- Keeps fingers off a switch's line terminals, which stay live at 480 V while fuses are changed with the cover open.
- Datums: the inner faces of the box's side wall and end wall, and the top of the switch's barriers.
- Barriers: 4 mm thick, centred 42.5, 90.5, 140.5 and 188.5 mm from the side wall. They end 8 mm from the end wall.
- Switch lid: level with the barriers' top, its edge 46 mm from the end wall.
- Side wall: M4 screws 17 and 29 mm from the end wall, 9 mm above the barriers.
- Moulded boss, level with the barriers, for a 3.5 mm tapping screw: 185.5 mm from the side wall, 18 mm from the end wall.
- Moving mechanism starts 195 mm from the side wall.
- A test finger, 12 mm across, presses with 10 N.
- Yearly need: 3,000.

The live terminals lie in bays that a finger can enter only from above, so a flat sheet across the barriers closes them. I use 2 mm flame-retardant polycarbonate, which insulates and bends hot. A steel-rule die cuts the blank cheaply at 3,000 a year.

The sheet is 44 mm wide. It overlaps the switch lid by 6 mm and ends flush with the barriers, where the 8 mm left to the end wall is too narrow for the 12 mm finger.

It runs 193 mm from the side wall, past the last barrier but short of the mechanism. That also covers the 40 mm beside the switch, where a hand could otherwise reach down. A 17 mm upright flange takes the two wall screws.

Between barriers the span is 46 mm, so 10 N bends it 10 x 46³ / (48 x 2,300 x 29.3) = 0.3 mm.

The third screw has a 5 mm hole for its 3.5 mm thread, which takes up differences between the sheet-metal box and the moulded switch.

The model, in CadQuery:

```python
"""Line shield, over the line terminals.

x = 0 lies midway between the wall screws, 23 mm from the end wall, and x runs toward that wall.
y = 0 is the side wall's inner face; z = 0 is the top of the barriers.
"""

import cadquery as cq

SKIN, PLATE = 1.5, 2  # the box's sheet; this shield's sheet
M4_CLEAR = 4.5
BOX_W = 234
NEAR_Y = SKIN - BOX_W / 2
SHIELD_XS, SHIELD_Z = (111, 123), 124
SHIELD_X, SHIELD_END, SHIELD_FIX = sum(SHIELD_XS) / 2, 132, (122, 70)
DECK = 56
WALL_H = 56
LID_T = 3
LID_Z = DECK + WALL_H

# Bent sheet, with an inner radius equal to its thickness
shield = (
    cq.Workplane("YZ", origin=(SHIELD_END - SHIELD_X, 0, 0))
    .moveTo(0, 17)
    .lineTo(0, 2 * PLATE)
    .tangentArcPoint((2 * PLATE, 0), relative=False)
    .lineTo(193, 0)
    .lineTo(193, PLATE)
    .lineTo(2 * PLATE, PLATE)
    .tangentArcPoint((PLATE, 2 * PLATE), relative=False)
    .lineTo(PLATE, 17)
    .close()
    .extrude(-44)
)

# Fixing hole in the long leg
fix_hole = (
    cq.Workplane("XY")
    .center(SHIELD_FIX[0] - SHIELD_X, SHIELD_FIX[1] - NEAR_Y)
    .circle(2.5)
    .extrude(PLATE)
)

# M4 holes in the upright leg
wall_holes = (
    cq.Workplane("XZ")
    .pushPoints([(x - SHIELD_X, SHIELD_Z - LID_Z - LID_T) for x in SHIELD_XS])
    .circle(M4_CLEAR / 2)
    .extrude(-PLATE)
)

result = shield.cut(fix_hole).cut(wall_holes)
```
